- Spans a cabinet's front between two tiers of doors. It carries their hinges and gives their gaskets a seat.
- Datum: middle of the width x = 0, line between the tiers z = 0, front plane y = 0.
- Side walls: lips facing each other at x = ±570, 20 mm deep behind the front plane.
- Gaskets: 12 mm magnetic strips on the front plane, from 22.5 to 34.5 mm above and below z = 0.
- Hinge screws: M5 from behind, at x = ±495 and ±555, z = ±12.4. Each needs 1.5 mm of movement all round to line up its door.
- Centre-post lugs: 45 mm wide, welded on the rail's upper and lower edges at x = 0, and needing 18 mm of depth.
- Shelves start 45 mm behind the front plane.
- Load: 100 N at the edge of a fully opened door pulls a hinge screw with about 490 N.
- 600 a year.

The gaskets set the height. Their outer edges lie 34.5 mm from the middle, and the face must still be flat there. At 76 mm high, with an outside bend radius of 1.8 mm, the flat reaches 36.2 mm.

I make the rail as a shallow tray of 1 mm DC01, laser cut and bent, which also holds the magnets. It is 1140 mm long, and its 20 mm end flanges lap the side walls' lips for spot welds. The long flanges are 20 mm deep too, so the post lugs have a full seat.

Those long flanges turn in again by 7 mm. The lips stiffen their free edges and leave the middle open from behind for the hinge screws.

The eight screw holes are 8 mm, which gives an M5 screw its 1.5 mm each way. A hole that large can't support a screw head against 490 N in 1 mm sheet, so the screws need a backing strip behind the face.

The part in FreeCAD (millimetres):

```python
"""Cross rail."""

import math

import FreeCAD as App
import Part
from FreeCAD import Vector

T = 1
HINGE_T = 3
BEND_R, RELIEF = 0.8, 2.5 * T  # inside radius, in thicknesses; from a bend's outer face to the end of its relief
WIDTH = 1200
HALF = WIDTH / 2
FRONT_RETURN = 30
LIP = 20
OPENING = HALF - FRONT_RETURN
RAIL_H = 76
STIFFENER = 7
TIER_GAP = 15
BUSH_FLANGE = 1
END_PLAY = 0.1
HINGE_L = 150
LEAF_SCREWS = (-30, 30)
LEAF_SCREW_Z = 12
HINGE_FLOAT = 1.5
HINGE_X, HINGE_Z = HALF - HINGE_L / 2, TIER_GAP / 2 - 2 * HINGE_T - BUSH_FLANGE - END_PLAY  # a bracket's middle, and its outer face from its level
TO_REAR = App.Rotation(Vector(1, 0, 0), 90)


def rounded(points, r):
    """The edges of an open polyline, its square corners rounded."""
    edges, start = [], points[0]
    for a, p, b in zip(points, points[1:], points[2:]):
        u, v = (a - p).normalize(), (b - p).normalize()
        middle = p + (u + v) * (r * (1 - math.sqrt(0.5)))
        edges.append(Part.LineSegment(start, p + u * r).toShape())
        edges.append(Part.Arc(p + u * r, middle, p + v * r).toShape())
        start = p + v * r
    edges.append(Part.LineSegment(start, points[-1]).toShape())
    return edges


def section(*points):
    """Folded sheet seen end-on. The points follow its outer face, and the metal lies to their left."""
    outer = [Vector(x, y, 0) for x, y in points]
    left = [Vector(0, 0, 1).cross(b - a).normalize() for a, b in zip(outer, outer[1:])]
    inner = [p + (a + b) * (T / (1 + a.dot(b))) for p, a, b in zip(outer, left[:1] + left, left + left[-1:])]
    edges = rounded(outer, (BEND_R + 1) * T)
    edges.append(Part.LineSegment(outer[-1], inner[-1]).toShape())
    edges += rounded(inner[::-1], BEND_R * T)
    edges.append(Part.LineSegment(inner[0], outer[0]).toShape())
    return Part.Face(Part.Wire(edges))


def channel(w, h, lip=0):
    """A U, or with lips a C, standing on its back."""
    points = [(-w / 2, h), (-w / 2, 0), (w / 2, 0), (w / 2, h)]
    return section((lip - w / 2, h), *points, (w / 2 - lip, h)) if lip else section(*points)


def tray(w, d, h, lip=0):
    """Four flanges folded up from z = 0, those at the ends of w with a lip. The corners are relieved; the welds that shut them aren't drawn"""
    folded = []
    for turn, profile, along in (
        (TO_REAR, channel(w, h, lip), d),
        (App.Rotation(Vector(1, 1, 1), 120), channel(d, h), w),
    ):
        half = along / 2 - RELIEF
        sheet = profile.translated(Vector(0, 0, -half)).extrude(Vector(0, 0, 2 * half))
        folded.append(sheet.transformed(App.Placement(Vector(), turn).toMatrix()))

    # between the reliefs the flanges nearly meet
    height = h - (2 if lip else 1) * RELIEF
    walls = Part.makeBox(w, d, height, Vector(-w / 2, -d / 2, RELIEF))
    walls = walls.cut(Part.makeBox(w - 2 * T, d - 2 * T, height, Vector(T - w / 2, T - d / 2, RELIEF)))
    gap = 2.4 * T
    for x in (-w / 2, w / 2):
        for y in (-d / 2, d / 2):
            walls = walls.cut(Part.makeBox(gap, gap, height, Vector(x - gap / 2, y - gap / 2, RELIEF)))
    return folded[0].fuse(folded[1]).fuse(walls).removeSplitter()


def rail(height, *rows, lip=0):
    """A shallow tray between the sides' lips, its face to the doors; the hinges' screws pass it at these heights."""
    place = App.Placement(Vector(), TO_REAR * App.Rotation(Vector(0, 0, 1), 90))
    part = tray(height, 2 * OPENING, LIP, lip).transformed(place.toMatrix())
    holes = [
        Part.makeCylinder(5 / 2 + HINGE_FLOAT, T, Vector(s * HINGE_X + x, 0, z), Vector(0, -1, 0))
        for s in (-1, 1) for x in LEAF_SCREWS for z in rows
    ]
    return part.cut(holes)


result = rail(RAIL_H, -HINGE_Z - LEAF_SCREW_Z, HINGE_Z + LEAF_SCREW_Z, lip=STIFFENER)
Part.show(result)
```
